Please design the front seal of a trunking joint that must meet IP55. A plastic flange, 178 x 86 mm with 3 mm corners, is screwed down to 2.1 mm above two steel sheets. The seal must stay on the flange when that is lifted off.

From the joint's middle: the sheets' cut ends are 4 mm apart, and a sponge between them stands 0.5 mm proud to meet yours. Both sheets are notched, 73 mm wide next to the cut ends and 43 mm wide where the notches end, 71 mm out. Parts inside the notches reach 64.5 mm out and 32.8 mm off the centreline; keep clear of them.

Four steel feet, 11.5 mm across, stand between flange and sheets on 160 x 68.2 mm. Their screw holes are sealed off from the inside already.

The flange bows if the seal pushes back with much over 0.2 N per mm along its long sides. Yearly need: 30,000.

A flat ring of closed-cell EPDM sponge follows both sheets and the proud sponge between them, and withstands water and ageing. It is die-cut from self-adhesive sheet, so it stays on the flange.

The feet fix the gap at 2.1 mm. Sponge 3 mm thick is then squeezed by 0.9 / 3 = 30%. At 2 mm it would not touch, and at 4 mm it would be squeezed by 48% and push back much harder.

The outline follows the flange. The 132 x 73 mm window is as wide as the notches at the cut ends, so the full width of the 6.5 mm band along each side rests on steel or on the proud sponge. At an estimated 30 kPa it pushes back with 6.5 x 0.03 = 0.2 N/mm. The end bands are 23 mm wide, and at least 18 mm of that lies on the sheet beyond the notch.

Four 11.5 mm holes fit round the feet. At least 8 mm of sponge separates them from the window, so the seal runs unbroken inside them, and 3.1 mm remains outside.

The model, in build123d:

```python
"""Front gasket."""

from build123d import *

BUTT = 2  # from a cut end to the joint's middle
NOTCH = [(20, 73), (50, 67), (57, 56), (63, 59), (69, 43)]  # steps of the end notch: depth, width
PILLAR_X = 78
SCREW_Y = 34.1
JOINT_W = 86
GASKET_T = 3
FLANGE, GASKET_WINDOW = (178, JOINT_W, 3), (132, NOTCH[0][1], 3)
SPACER_FOOT = 11.5
SCREW_X = PILLAR_X + BUTT
JOINT_HOLES = [(x, y) for x in (SCREW_X, -SCREW_X) for y in (SCREW_Y, -SCREW_Y)]

with BuildPart() as gasket:
    with BuildSketch():
        RectangleRounded(*FLANGE)
        RectangleRounded(*GASKET_WINDOW, mode=Mode.SUBTRACT)
        with Locations(*JOINT_HOLES):
            Circle(SPACER_FOOT / 2, mode=Mode.SUBTRACT)
    extrude(amount=GASKET_T)

result = gasket.part
```
